Right wall of a clear, gas-tight nitrogen cabinet. Positions are (behind the cabinet's front, above its underside) in mm.

- Fits between front and back panels at 6 and 614, floor and roof at 6 and 331; all are 6 mm clear dissipative PVC.
- A wire shelf rack hangs inside by flat ends with 4.3 holes at (155, 78), (155, 262), (465, 78) and (465, 262). Four shelves put 400 N on it, 17 mm from the wall. The last point also takes an M4 earth screw from outside, with a nut inside.
- A control module inside reaches through: 9 mm buttons at (42.7, 309.3) and (55.2, 309.3), a 10 mm socket at (82.7, 309.3), a 7.8 mm gas stub at (134.7, 320.8). The stub locates the module and needs side support.
- Module M3 screws at (32.2, 316.8) and (115.2, 310.8), under a flat label.
- Gas leaves to a 4.8 mm bore at (12, 28).
- A foam seal on the module, squeezed to 1.5 mm against the wall's inside, closes the holes around its fittings. Every screw through the wall is bedded in neutral silicone.
- Pressure 3.4 kPa; 400 a year.

Clear dissipative PVC, 6 mm, cements to its neighbours and carries charge as they do. All holes are routed in one setting, so the module's fittings line up.

Three rack points are tapped M4 through the full 6 mm. The load is light: 400 N x 17 mm / 184 mm is 37 N of pull at the upper pair. The weight also bears down on the screws. The earth screw has play in its hole, so the tapped point below it may carry half the weight alone: 400 / 2 = 200 N, which is 200 / (4 x 6) = 8 MPa on PVC that yields near 50 MPa. The fourth is a plain 4.3 mm hole, because the earth screw must pass through to its nut.

The stub gets an 8.0 mm hole, 0.1 mm clear all round, so the wall steadies it when the tube is tugged. Everything else on the module must float around it: 10.5 mm for the buttons, which leaves 2 mm between them, 12 mm for the socket and 4.5 mm for the M3 screws. Those screws sit in pockets 8.5 mm wide and 2.4 mm deep. A 0.5 mm washer and a 1.65 mm button head then stay 0.25 mm below the surface, and the label lies flat. The gas outlet is 4.8 mm, like the bore it meets.

The part in build123d (millimetres):

```python
"""Right side."""

from build123d import *

DEPTH = 620
HEIGHT = 337
WALL = 6
RACK_Y, RACK_Z, RACK_SPAN, RACK_HOLES = DEPTH / 2, 170, 310, 184
POST_HOLE = 4.3
EARTH_Y, EARTH_Z = RACK_Y + RACK_SPAN / 2, RACK_Z + RACK_HOLES / 2
RELIEF_Z = 17
PORT_Y = 12
PORT_Z = 11
PORT_D = 4.8
CASE_L = 140
COVER_H = 38
MODULE_GAP = 1.2
MODULE_Y = WALL + MODULE_GAP + CASE_L / 2
MODULE_Z = HEIGHT - WALL - MODULE_GAP - COVER_H
BUTTONS, SOCKET, INLET = [(-34.5, 17.5), (-22, 17.5)], (5.5, 17.5), (57.5, 29)
BEZEL_D = 9
SOCKET_D = 10
MOUNTS = [(-45, 25), (38, 19)]  # under the overlay
MOUNT_HOLE, MOUNT_POCKET, MOUNT_DEPTH = 4.5, 8.5, 2.4  # the stub locates the module, and these screws float
STUB_D = 7.8
RACK_TAPS = [(RACK_Y + a * RACK_SPAN / 2, RACK_Z + b * RACK_HOLES / 2) for a, b in ((-1, -1), (-1, 1), (1, -1))]
SIDE_HOLES = [(EARTH_Y, EARTH_Z, POST_HOLE)]
MODULE_HOLES = ([(*p, BEZEL_D + 1.5) for p in BUTTONS] + [(*p, MOUNT_HOLE) for p in MOUNTS]
                + [(*SOCKET, SOCKET_D + 2), (*INLET, STUB_D + 0.2)])  # the wall steadies the stub against a tug on the tube
SERVICE_HOLES = [(MODULE_Y + y, MODULE_Z + z, d) for y, z, d in MODULE_HOLES] + [(PORT_Y, RELIEF_Z + PORT_Z, PORT_D)]
WALL_MOUNTS = [(MODULE_Y + y, MODULE_Z + z) for y, z in MOUNTS]


def outline(xs, ys, radius=0, holes=()):
    """A rectangle between two x and two y, with holes (x, y, d)."""
    with BuildSketch() as shape:
        with Locations((sum(xs) / 2, sum(ys) / 2)):
            Rectangle(xs[1] - xs[0], ys[1] - ys[0])
        if radius:
            fillet(shape.vertices(), radius)
        for x, y, d in holes:
            with Locations((x, y)):
                Circle(d / 2, mode=Mode.SUBTRACT)
    return shape.sketch


def make_panel(xs, ys, holes=(), thickness=WALL):
    with BuildPart() as panel:
        extrude(outline(xs, ys, holes=holes), thickness)
    return panel.part


def make_left_side(more=()):
    return make_panel((WALL, DEPTH - WALL), (WALL, HEIGHT - WALL), [*SIDE_HOLES, *[(*p, 4) for p in RACK_TAPS], *more])


with BuildPart() as side:
    add(make_left_side(SERVICE_HOLES))
    with Locations(*[(*p, WALL) for p in WALL_MOUNTS]):
        Hole(MOUNT_POCKET / 2, MOUNT_DEPTH)

result = side.part
```
